- The underfloor of a small indoor car: it carries the battery box and shields motors and wiring from below.
- Datum: midway between the axles, x left, y rearward, mm.
- Four posts with M3 threads end 26 above the ground, at (±43, ±108). The part sits against their lower ends.
- The battery box stands on top, 130 x 52, with a closed floor, centred at (0, 30). It weighs about 0.27 kg. Its screws come up from below at (±39, 9) and (±39, 51), with shanks of 2.9 and heads 2.4 high.
- The wheels leave x within ±83.
- At least 15 must stay clear above the ground, heads included.
- Staff want to check plugs and cables without taking anything off.
- Quantity: 5 a year.

Staff must see the wiring through it, so the part is clear sheet. Polycarbonate survives knocks from the floor that would crack acrylic, and it insulates under the electronics. It is laser-cut flat, which browns its edges a little, and needs no other work.

Without its tongue it measures 130 x 240 x 2 mm, which shields all but the motors' outer ends and the wires that pass its edges, and runs 12 mm past the posts.

The tongue on the left edge is for the battery's supply wires. They leave the box's left end at y = 44, swing back to about y = 48 and reach x = 80, so a plain strip would leave them open from below. Left to hang, their loop comes to about 5 mm above the ground, 10 short of the 15 that must stay clear. The tongue is 17 x 68 mm. It reaches x = 82, 1 mm inside the wheels' limit, and runs from y = -17, where the wires are back over the strip, to y = 51, 3 mm behind them. The wiring's designer is asked to lead the loop at least 21 mm higher, so that it lies on top of the tongue, which then shields it and holds it up. The tongue's inner corners are rounded, so that a knock doesn't start a crack there.

Sag decides the thickness. The box weighs 2.6 N and sits 78 mm from one pair of posts on a 216 mm span, so the sheet drops about 2.3 mm, and its own weight adds 0.5. From 26 mm that leaves about 19 under the screw heads. Creep will take some more, so the height should be checked after some months.

A 66 x 44 window lies under the box, whose own floor closes it. All eight holes are 3.4 mm.

The model, in CadQuery:

```python
"""Belly plate."""

import cadquery as cq

m3_clear = 3.4
front_axle, rear_axle = -58, 98
chassis_y = (front_axle + rear_axle) / 2
post_places = [(x, chassis_y + y) for y in (-108, 108) for x in (-43, 43)]
belly_w, belly_len, belly_t = 130, 240, 2
belly_window = (66, 44)  # under the battery box
tongue_w, tongue_len, tongue_y = 17, 68, 37  # under the battery's supply wires
box_y = 50
box_screws = [(x, y) for x in (-39, 39) for y in (-21, 21)]

plate = cq.Workplane("XY").rect(belly_w, belly_len).extrude(belly_t).edges("|Z").fillet(4)

# Tongue on the left edge, rounded at its tip and root
tongue = (
    cq.Workplane("XY")
    .center(belly_w / 2, tongue_y - chassis_y)
    .rect(2 * tongue_w, tongue_len)
    .extrude(belly_t)
)
plate = (
    plate.union(tongue)
    .edges("|Z")
    .edges(
        cq.selectors.BoxSelector(
            (belly_w / 2 - 0.01, -belly_len / 4, -1),
            (belly_w / 2 + tongue_w + 1, belly_len / 4, belly_t + 1),
        )
    )
    .fillet(4)
)

window = (
    cq.Workplane("XY")
    .center(0, box_y - chassis_y)
    .rect(*belly_window)
    .extrude(belly_t)
    .edges("|Z")
    .fillet(6)
)
plate = (
    plate.cut(window)
    .faces(">Z")
    .workplane(origin=(0, 0, belly_t))
    .pushPoints(
        [(x, y - chassis_y) for x, y in post_places]
        + [(x, y + box_y - chassis_y) for x, y in box_screws]
    )
    .hole(m3_clear)
)

result = plate
```
